- Two of these hold a sealed lead battery down on the floor of an instrument case; 10 a year.
- Datum: the floor's top face, at the battery's centre line.
- Battery: 61 wide, 35 high, 0.97 kg. Each strap crosses its width.
- Self-adhesive foam, 20 wide and 4 thick, goes between strap and battery on the top and both sides. It works when squeezed to 3.
- M3 threads in the floor, 47 to each side of the centre line.
- The case's cover closes 42 above the floor.
- The cart is shaken by the road, and may lie on its side or upside down in a van.

The strap has to bridge the battery with 3 mm left for foam on three sides. That fixes the inside at 67 x 38 mm. Aluminium sheet of 1.5 mm, cut on the laser and folded four times into a hat, needs no tool of its own. The feet are folded before the legs.

Outside, the hat is 39.5 mm high, which leaves 2.5 mm under the cover. It is 20 mm wide, like the foam strip. The feet reach 55 mm from the centre line, so the 3.4 mm holes at 47 keep 6.3 mm of metal outside them, and the screw heads stay clear of the bends. Inside radii of 1.5 mm equal the sheet's thickness, which 5052 folds without cracking.

Upside down, each strap carries half the battery's weight, 4.8 N, so even hard road shocks leave it lightly loaded. The foam takes up the tolerances of battery and folds. Tumbling removes the sharp edges.

The part in CadQuery (millimetres):

```python
"""Battery strap. A hat with its crown on z = 0; it is fitted upside down"""

import cadquery as cq

SHEET_T = 1.5
BEND_R = 1.5
BATTERY_W = 61
BATTERY_H = 35
STRAP_W = 20
STRAP_FOOT = 20
PAD_GAP = 3
STRAP_HALF, STRAP_H = BATTERY_W / 2 + PAD_GAP + SHEET_T, BATTERY_H + PAD_GAP + SHEET_T
STRAP_HOLE_X = STRAP_HALF + 12
CLEAR = {3: 3.4, 4: 4.5, 5: 5.5}
SIDES = (-1, 1)

bend = BEND_R + SHEET_T

# Half of the hat section, from the middle of the crown out to the foot and back
strap = (
    cq.Workplane("XZ")
    .lineTo(STRAP_HALF - bend, 0)
    .tangentArcPoint((STRAP_HALF, bend), relative=False)
    .lineTo(STRAP_HALF, STRAP_H - bend)
    .tangentArcPoint((STRAP_HALF + BEND_R, STRAP_H - SHEET_T), relative=False)
    .lineTo(STRAP_HALF + STRAP_FOOT, STRAP_H - SHEET_T)
    .lineTo(STRAP_HALF + STRAP_FOOT, STRAP_H)
    .lineTo(STRAP_HALF + BEND_R, STRAP_H)
    .tangentArcPoint((STRAP_HALF - SHEET_T, STRAP_H - bend), relative=False)
    .lineTo(STRAP_HALF - SHEET_T, bend)
    .tangentArcPoint((STRAP_HALF - bend, SHEET_T), relative=False)
    .lineTo(0, SHEET_T)
    .close()
    .extrude(STRAP_W / 2, both=True)
    .mirror("YZ", union=True)
)

strap = (
    strap.faces(">Z")
    .workplane(origin=(0, 0, STRAP_H))
    .pushPoints([(side * STRAP_HOLE_X, 0) for side in SIDES])
    .hole(CLEAR[3])
)

result = strap
```
